A card box carries a landing funnel on its top, and the funnel's screws need something solid to bite in under the card. That is this part: a quarter of a ring, 40 a year.

Take the funnel's axis and the underside of the card top as datum. Four countersunk wood screws, 4 x 25 mm, come down through each quarter on a 151 mm radius, at 11.25°, 33.75°, 56.25° and 78.75° from one end. Their heads are flush 16.1 mm above the datum, so 8.9 mm of each screw reaches below it.

The part goes in through a 252 mm round opening in the closed box and is glued up against the card. The funnel's clamping flange above covers radii of 139 to 157 mm. The worst pull is about 5 N per screw, when someone lifts the docked aircraft by one edge.

Plywood holds a wood screw well across its plies, glues to card and is cheap to rout. At 12 mm thick it takes the full 8.9 mm of screw and leaves 3 mm below the point, so nothing sticks out inside the box.

The ring runs from 138 to 164 mm radius. That puts the screws in the middle of a 26 mm band, with 11.6 mm of wood on each side of the hole against splitting, and backs the whole clamping flange.

A full ring would be 328 mm across and couldn't enter a 252 mm opening. A quarter, drawn in to the middle, passes within a 118 mm radius. Each end is cut back 0.4 mm so that four quarters close without binding. Pilot holes of 2.8 mm guide the 4 mm screws and are drilled before the outline is routed.

CAD program (build123d, mm):

```python
"""Backing sector. Plywood under the carton's top, for the rim screws to bite in"""

from math import cos, radians, sin
from build123d import *

SECTORS = 4
RIM_GAP = 0.4
RIM_SCREWS = 16
RIM_SCREW_R = 151
BACKING_R, BACKING_T, PILOT_D = (138, 164), 12, 2.8


def polar(radius, angle):
    return radius * cos(radians(angle)), radius * sin(radians(angle))


def rim_screw_places():
    step = 360 / RIM_SCREWS
    return [polar(RIM_SCREW_R, step * (k + 0.5)) for k in range(RIM_SCREWS // SECTORS)]


with BuildPart() as sector:
    with BuildSketch():
        Circle(BACKING_R[1])
        Circle(BACKING_R[0], mode=Mode.SUBTRACT)
        with Locations((RIM_GAP, RIM_GAP)):
            Rectangle(BACKING_R[1], BACKING_R[1], align=Align.MIN, mode=Mode.INTERSECT)
        with Locations(*rim_screw_places()):
            Circle(PILOT_D / 2, mode=Mode.SUBTRACT)
    extrude(amount=-BACKING_T)

result = sector.part
```
